- Last gear of a toy car's drive; it turns a wheel's axle at up to 650 rpm, both ways.
- Datum: inner wall of the gearbox, z = 0, outward along the axle. The outer wall is at z 5.3, and the hood's radius is 13.5 mm.
- Axle: 4 mm, knurled to about 4.16 mm. A fixed collar, 6.4 mm across, has its inner face at z 4.0. The gear goes on from the inner end.
- Mate: nylon gear, 41 teeth, module 0.6, 20°, profile shift −0.13, teeth from z 0.7 to 4.7, at 24.6 mm centres. Ratio 1:1.
- Worst torque: 0.45 N m, when a child twists the wheels.
- Greased once, for life. Quantity: 800,000 a year.

The mate is nylon, so I take acetal: the pair runs quietly and wears little on one greasing. A moulded gear needs no cutting, which the volume demands.

The ratio and centres fix 41 teeth and a shift of +0.13. The tips are then 13.0 mm in radius, 0.5 mm inside the hood. The teeth are 4 mm wide, as on the mate. Twisting gives 0.45 / 0.0123 = 37 N on a tooth, roughly 37 MPa at its root, which acetal carries.

A solid disc would sink and go out of round, so both faces are cored to a 1.4 mm web with a 1.4 mm rim under the teeth. The hub is 7.4 mm across, leaving 1.7 mm round the 3.96 mm bore for the knurl to bite. It runs from z 0.2 to the collar at 4.0, so the collar sets its place and 0.2 mm of float remains at the wall.

CAD program (build123d, mm):

```python
"""Wheel gear. Pressed on from the axle's inner end, up to the collar.

z runs outward from the car's middle: the gearbox's inner wall, z = 0 in the brief, is at z = 22 here (TUNNEL_X).
"""

import math
from build123d import *

DRAFT = 1.0
HUB_D = 7.4
PRESSURE_ANGLE, BACKLASH = 20, 0.1
TRAIN_MODULE = 0.6
WHEEL_TEETH = 41
WHEEL_SHIFT = 0.13
AXLE_D = 4
PRESS = 0.99  # the bore's share of the axle's plain diameter; the axle's knurl is 0.2 larger across than the bore
TUNNEL_X = 22
OUTER_X = 27.3
END_FLOAT = 0.2
AXLE_HEAD_X = (26, OUTER_X - END_FLOAT)
TRAIN_X = (22.7, 26.7)
GEAR_WEB = 1.4
GEAR_RIM = 1.4


def face(points, plane=Plane.XY):
    """A third number of a point is its corner's radius."""
    outline = Face(Wire.make_polygon([plane.from_local_coords(p[:2]) for p in points]))
    for x, y, radius in (p for p in points if len(p) == 3):
        outline = outline.fillet_2d(radius, [outline.vertices().sort_by_distance(plane.from_local_coords((x, y)))[0]])
    return outline


def lean(height, draft=DRAFT):
    return abs(height) * math.tan(math.radians(draft))


def turned(points, mode=Mode.ADD):
    """An outline in (radius, z), revolved."""
    return revolve(face(points, Plane.XZ), Axis.Z, mode=mode)


def teeth(module, count, shift):
    """The outline of an involute spur gear, with a tooth on +x."""
    alpha, pitch = math.radians(PRESSURE_ANGLE), module * count / 2
    base, root, tip = pitch * math.cos(alpha), pitch - module * (1.25 - shift), pitch + module * (1 + shift)
    involute = lambda a: math.tan(a) - a
    half = lambda r: (math.pi / 2 + 2 * shift * math.tan(alpha) - BACKLASH / 2 / module) / count + involute(alpha) - involute(math.acos(min(base / r, 1)))
    start = max(base, root)
    radii = (start, (start * 3 + tip * 2) / 5, tip)
    at = lambda r, side, k=0: Vector(r, 0).rotate(Axis.Z, math.degrees(2 * math.pi * k / count + side * half(r)))
    with BuildLine(mode=Mode.PRIVATE) as tooth:
        for side in (-1, 1):
            ThreePointArc(*(at(r, side) for r in radii))
            if root < base:
                Line(at(root, side), at(base, side))
        Line(at(tip, -1), at(tip, 1))
        Line(at(root, 1), at(root, -1, 1))
    return Face(Wire([edge.rotate(Axis.Z, 360 * k / count) for k in range(count) for edge in tooth.edges()]))


def toothed(module, count, shift, z0, z1, webbed=True):
    """A ring of teeth; a large one is cored on both faces down to its web."""
    extrude(teeth(module, count, shift).moved(Pos(0, 0, z0)), z1 - z0, dir=(0, 0, 1))
    if webbed:
        rim, middle = module * (count / 2 - 1.25 + shift) - GEAR_RIM, (z0 + z1) / 2
        for z, web in ((z0, middle - GEAR_WEB / 2), (z1, middle + GEAR_WEB / 2)):
            turned([(0, z), (rim, z), (rim - 0.2, web), (0, web)], Mode.SUBTRACT)


def bore(d, z0, z1):
    turned([(0, z0), (d / 2 + 0.2, z0), (d / 2, z0 + 0.3), (d / 2, z1 - 0.3), (d / 2 + 0.2, z1), (0, z1)], Mode.SUBTRACT)


def hub(d, z0, z1, widest):
    turned([(0, z0), (d / 2 - lean(widest - z0), z0), (d / 2, widest), (d / 2 - lean(z1 - widest), z1), (0, z1)])


ends = (TUNNEL_X + END_FLOAT, AXLE_HEAD_X[0])
with BuildPart() as gear:
    toothed(TRAIN_MODULE, WHEEL_TEETH, WHEEL_SHIFT, *TRAIN_X)
    hub(HUB_D, *ends, sum(TRAIN_X) / 2)
    bore(AXLE_D * PRESS, *ends)

result = gear.part
```
